- Props the rear cross spar of a flying car prototype from an upright pillar, one on each side.
- Datum: craft's centreline, midway between front and rear rotors; z up.
- Pillar: 25 mm square box, upright, its outer face at x 252.5 and its middle at y 427.5. The knee meets it at z 900.
- Spar: 80 wide, 60 high, underside level at z 1385.5. The knee meets it at x 700, y 427.5.
- Both neighbours are 6061-T6 with 1.5 mm walls, in a permanent frame.
- A rotor at x 1050 lifts the spar's end with 610 N. Taken as hinged at the pillar (x 240), the spar then pulls the knee with up to 1,500 N. A hard landing pushes about as much.
- Two a year.

The load runs purely along the line between two points 660 mm apart, at 47° to the level, so a straight tube does the job. The push governs. An 18 × 1 mm tube has a second moment of 1,936 mm⁴ and buckles at π² × 69,000 × 1,936 / 660² = 3,000 N with hinged ends, twice the load. The stress is only 1,500 / 53 = 28 MPa, which leaves room for the softening beside a weld.

I choose 6061-T6, like the neighbours, so that the knee can be welded to both. It is sawn from stock tube, with one end mitred to the pillar's upright face and the other to the spar's level underside.

Both ends are closed by the welds, so a 4 mm hole at mid-length lets the hot air out. The knee lies in one plane across the craft, so the same piece serves left and right.

CAD program (build123d, mm):

```python
"""Rear knee."""

from functools import cache
from build123d import *

RING_Z = 1385
MAIN_WHEEL_Y = 410
ROD_D = 18
ROD_WALL = 1
BOX_W = 80
BOX_H = 60
PILLAR = 25
SPAR_Y = 450
SPAR_TOP = RING_Z + 0.5 + BOX_H
TRUSS_X = 240
BRACE_D = 25
BRACE_WALL = 1.2
NOSE_BRACE_FOOT = (16, -1590)
NOSE_BRACE_X = 200
SIDE_BRACE_X = 280
KNEE_X, FRONT_KNEE_Z, REAR_KNEE_Z = 700, 760, 900
SPAR_BOTTOM = SPAR_TOP - BOX_H
KEEL_TOP = 265 + BOX_W
FRONT_BEARER_Y = -746
REAR_PILLAR_Y = MAIN_WHEEL_Y + (BOX_H - PILLAR) / 2
UP = (0, 0, 1)
LEFT = (1, 0, 0)


def rod(d, start, end):
    way = Vector(end) - Vector(start)
    return Solid.make_cylinder(d / 2, way.length, Plane(start, z_dir=way))


def seat(at, outward):
    """A place on a face, with z pointing outward."""
    return Location(Plane(at, z_dir=outward))


def hole(place, d, depth):
    """A hole sunk from a place, against its z."""
    add(rod(d, (0, 0, 0), (0, 0, -depth)).moved(place), mode=Mode.SUBTRACT)


PILLAR_FOOT = Vector(TRUSS_X, FRONT_BEARER_Y, KEEL_TOP + BOX_H)
PILLAR_RUN = Vector(TRUSS_X, -SPAR_Y, SPAR_BOTTOM) - PILLAR_FOOT


def mitred_rod(start, end, faces, d=ROD_D, wall=ROD_WALL):
    """Round tube along z whose ends are cut to what they meet; faces: the rise of each end along x and y."""
    with BuildPart() as part:
        add(rod(d, (0, 0, start - d), (0, 0, end + d)))
        hole(Pos(0, 0, end + d), d - 2 * wall, end - start + 2 * d)
        for z, (along_x, along_y), keep in zip((start, end), faces, (Keep.TOP, Keep.BOTTOM)):
            split(bisect_by=Plane((0, 0, z), z_dir=(-along_x, -along_y, 1)), keep=keep)
    return part.solid()


FRONT_KNEE, REAR_KNEE = PILLAR_FOOT + PILLAR_RUN * (FRONT_KNEE_Z - PILLAR_FOOT.Z) / PILLAR_RUN.Z, Vector(TRUSS_X, REAR_PILLAR_Y, REAR_KNEE_Z)
BRACES = {  # on the left: foot, the face it stands on, head under a spar, tube
    "nose": ((*NOSE_BRACE_FOOT, KEEL_TOP), UP, (NOSE_BRACE_X, -SPAR_Y), (BRACE_D, BRACE_WALL)),
    "side": ((SIDE_BRACE_X, MAIN_WHEEL_Y, KEEL_TOP), UP, (SIDE_BRACE_X, -SPAR_Y), (BRACE_D, BRACE_WALL)),
    "front knee": (FRONT_KNEE + Vector(PILLAR / 2, 0), LEFT, (KNEE_X, -REAR_PILLAR_Y), (ROD_D, ROD_WALL)),
    "rear knee": (REAR_KNEE + Vector(PILLAR / 2, 0), LEFT, (KNEE_X, REAR_PILLAR_Y), (ROD_D, ROD_WALL))}


def brace_line(name, side=1):
    """A brace's own frame, with z from its foot to its head and x level, and its length."""
    foot, _, head, _ = BRACES[name]
    foot, head = (Vector(side * x, y, z) for x, y, z in (foot, (*head, SPAR_BOTTOM)))
    return Plane(foot, Vector(UP).cross(head - foot), head - foot), (head - foot).length


def brace_cuts(name, side=1):
    (frame, length), (_, face, _, section) = brace_line(name, side), BRACES[name]
    normals = [frame.to_local_coords(frame.origin + Vector(normal)) for normal in (face, UP)]
    return 0, length, [(-n.X / n.Z, -n.Y / n.Z) for n in normals], *section


def brace(start, end, faces, d=ROD_D, wall=ROD_WALL):
    """A round frame tube with a vent for welding."""
    with BuildPart() as part:
        add(mitred_rod(start, end, faces, d, wall))
        hole(seat((d / 2, 0, (start + end) / 2), LEFT), 4, 4)
    return part.solid()


@cache
def make_rear_knee():
    return brace(*brace_cuts("rear knee"))


result = make_rear_knee()
```
